The roof of our small quadcopter carries a strapped-on 280 g battery, which presses with 28 N in a hard climb. Points are (x, y) in mm: x from the centreline, y towards the tail.

It rests on M3 posts at (±15, -41), (±15, 19) and (±12.8, 67.5), and on two camera cheeks, |x| 12 to 18, with M3 screws at (±15, -78.5) and (±15, -49.5). Two 20 mm straps loop under it at y -21 to -1 and y 25 to 45; beside the front one, side walls stand at |x| 21. An XT60 panel plug, 15.8 × 8.2 mm with two corners cut off on its minus pole's side (+x, the right as seen from the front), comes up at (0, 76), with M2.5 screws from above at (±10.4, 76). A camera mount's chin, 20.8 mm wide, drops in between the cheeks as far back as y -66.6. Propellers sweep to |x| 19 near y 83, at this height.

Quantity: 2,000 a year. No conductive dust in the shop, please.

Battery load sets the thickness. If all 28 N bore midway between posts 60 mm apart, the moment would be 28 × 60 / 4 = 420 N mm. On 32.4 × 2 mm that is 19 MPa, easy for phenolic laminate, so 2 mm is enough. We rout it, and it makes no conductive dust.

The outline follows its neighbours. It is about 37 mm wide over the cheeks and the middle posts. Between them it narrows to 32.4 mm, which leaves nearly 5 mm a side for the front strap to pass the side walls. At the tail it stays within 16.3 mm of the centreline, about 3 mm from the propellers.

An open notch 21.6 mm wide takes the mount's chin with 0.4 mm a side. The plug's window repeats its cut corners with 0.15 mm all round, so that the plug goes in only one way. A 0.4 mm chamfer runs round both the top edge and the lower edge. The lower one is the one the straps turn round: left sharp, it would fray them, and they hold the battery.

CAD program (FreeCAD, mm):

```python
"""Top plate."""

import math
import FreeCAD as App
import Part
from FreeCAD import Vector

TOP_T = 2
POST_X, FRONT_POST_Y, MID_POST_Y = 15, -41, 19
REAR_POST = (12.8, 67.5)
M25_CLEAR = 2.7
M3_CLEAR = 3.2
EDGE = 0.4  # chamfer on the routed plates
NOTCH_HALF, NOTCH_Y, BROW_Y = 10.8, -66, -82
TOP_OUTLINE = [(NOTCH_HALF, NOTCH_Y, 2), (NOTCH_HALF, BROW_Y, 1), (18.3, BROW_Y, 3), (18.8, -37.5, 4), (16.2, -32, 4), (16.2, 12.5, 3), (18.8, 16.5, 3),
               (18.8, 21.5, 3), (15.8, 25, 3), (14, 58, 6), (16.3, 64, 4), (16.3, 77.5, 3), (11, 82.5, 4)]
CAGE_TOP_YS = (-78.5, -49.5)
XT60_Y = 76
XT60 = (15.8, 8.2)
XT60_SCREWS = 20.8


def both(points):
    """Each point, and its twin on the left."""
    return [(side * p[0], *p[1:]) for p in points for side in (-1, 1)]


def whole(half):
    """All corners of an outline that is symmetric about the y axis."""
    return [*half, *[(-x, y, r) for x, y, r in reversed(half) if x]]


def legs(corners):
    """Each corner, the directions to its neighbours, half the angle between them, and its radius."""
    points = [Vector(x, y, 0) for x, y, _ in corners]
    for k, corner in enumerate(points):
        back, ahead = ((points[(k + step) % len(points)] - corner).normalize() for step in (-1, 1))
        yield corner, back, ahead, back.getAngle(ahead) / 2, corners[k][2]


def outline(corners):
    """A flat face through corners (x, y, radius), each rounded by its radius."""
    bends = [(corner + back * (radius / math.tan(half)), corner + (back + ahead).normalize() * (radius / math.sin(half) - radius), corner + ahead * (radius / math.tan(half)))
             for corner, back, ahead, half, radius in legs(corners)]
    edges = []
    for (start, middle, end), following in zip(bends, bends[1:] + bends[:1]):
        edges.append(Part.Arc(start, middle, end).toShape())
        edges.append(Part.LineSegment(end, following[0]).toShape())
    return Part.Face(Part.Wire(edges))


POSTS = both([(POST_X, FRONT_POST_Y), (POST_X, MID_POST_Y), REAR_POST])
CAGE_TOPS = both([(POST_X, y) for y in CAGE_TOP_YS])
XT60_HOLES = both([(XT60_SCREWS / 2, XT60_Y)])


def break_edges(plate, levels):
    """Chamfers the outline of a routed plate on its top face (-1) or underside (0)."""
    faces = sorted(plate.Faces, key=lambda face: face.CenterOfMass.z)
    return plate.makeChamfer(EDGE, [edge for level in levels for edge in faces[level].OuterWire.Edges])


def xt60_outline(more, radius, y=0):
    """The XT60's keyed section, with two corners cut off on the minus pole's side."""
    a, b = XT60[0] / 2 + more, XT60[1] / 2 + more
    return [(-a, y - b, radius), (a - 2.6, y - b, radius), (a, y - b + 2.6, radius), (a, y + b - 2.6, radius), (a - 2.6, y + b, radius), (-a, y + b, radius)]


XT60_WINDOW = xt60_outline(0.15, 1.1, XT60_Y)

plate = outline(whole(TOP_OUTLINE)).extrude(Vector(0, 0, TOP_T))
plate = break_edges(plate, (0, -1))  # the battery's straps turn round the lower edge

cutters = [outline(XT60_WINDOW).extrude(Vector(0, 0, TOP_T))]
for x, y in POSTS + CAGE_TOPS:
    cutters.append(Part.makeCylinder(M3_CLEAR / 2, TOP_T, Vector(x, y, 0)))
for x, y in XT60_HOLES:
    cutters.append(Part.makeCylinder(M25_CLEAR / 2, TOP_T, Vector(x, y, 0)))

result = plate.cut(cutters)
Part.show(result)
```
